Several hydraulic cylinders on a mining machine are held between pairs of lugs, and one removable pin should serve all of these places.

- The outer faces of the lugs are 140 mm apart everywhere; the holes in cylinders and lugs are nominally 50 mm.
- Heaviest place: lugs 25 mm thick, cylinder eye 89.4 mm wide between them, 218 kN, rising to 260 kN at peak pressure.
- Other places: lugs 30 mm thick, eye 78 mm wide, 165 kN.
- The cylinders swing slowly by a few degrees.
- The pin goes in from one side and must not work out either way.
- Fitted underground with hand tools, in wet dust.
- 100 a year.

Bending decides the steel. At the heaviest place the lug centres are 115 mm apart and the load spreads over the eye, so the moment is 109 kN × (57.5 − 22.35) mm = 3.8 kNm. On a 49.92 mm shank that makes 314 MPa, or 374 MPa at peak pressure. Mild steel would bend, so I turn the pin from 42CrMo4 bar that is already quenched and tempered. Shear is only 56 MPa.

A 69 mm head, 14 mm thick, stops it on one side. On the other, a groove 47 mm across takes a standard 50 mm circlip. The groove starts 140.3 mm from the head, just outside the lugs, so the notch carries no bending and the pin has up to 0.4 mm of end play.

The shank is 0.08 mm under size, so it slides in by hand, and its chamfered end finds the second lug. Zinc keeps it removable.

The part in build123d (millimetres):

```python
"""Pin 50x140."""

from functools import cache
from math import hypot
from build123d import *

PLAY = 0.08
CIRCLIP = {20: (19, 1.2), 25: (23.9, 1.2), 50: (47, 2), 65: (62, 2.5), 80: (76.5, 2.5)}  # DIN 471: groove, thickness


def outline(corners, *windows, on=Plane.XY):
    """A sketch through corners (x, y) or (x, y, radius), less its windows."""
    if sum(a[0] * b[1] - a[1] * b[0] for a, b in zip(corners, [*corners[1:], corners[0]])) < 0:
        corners = corners[::-1]
    with BuildSketch(on) as sketch:
        Polygon(*[p[:2] for p in corners], align=None)
        for r in {p[2] for p in corners if len(p) > 2 and p[2]}:
            fillet([v for v in sketch.vertices() if any(p[2:] == (r,) and hypot(v.X - p[0], v.Y - p[1]) < 1e-4 for p in corners)], r)
        for window in windows:
            add(outline(window), mode=Mode.SUBTRACT)
    return sketch.sketch


def spun(*profile, mode=Mode.ADD):
    """Revolves (diameter, z) corners about Z."""
    revolve(outline([(p[0] / 2, *p[1:]) for p in profile], on=Plane.XZ), Axis.Z, mode=mode)


def headed_pin(d, grip):
    """A pivot pin, 0.08 mm under size (e8 at 50 mm), with its head below z = 0 and a DIN 471 groove beyond the grip."""
    groove, t = CIRCLIP[d]
    shank, head, end = d - PLAY, 1.3 * d + 4, grip + t + 0.15 * d + 3
    spun((0, -0.2 * d - 4), (head - 2, -0.2 * d - 4), (head, -0.2 * d - 3), (head, 0), (shank, 0), (shank, grip + 0.3), (groove, grip + 0.3), (groove, grip + t + 0.4),
         (shank, grip + t + 0.4), (shank, end - 1), (shank - 2, end), (0, end))


@cache
def make_pin_50x140():
    with BuildPart() as piece:
        headed_pin(50, 140)
    return piece.part


result = make_pin_50x140()
```
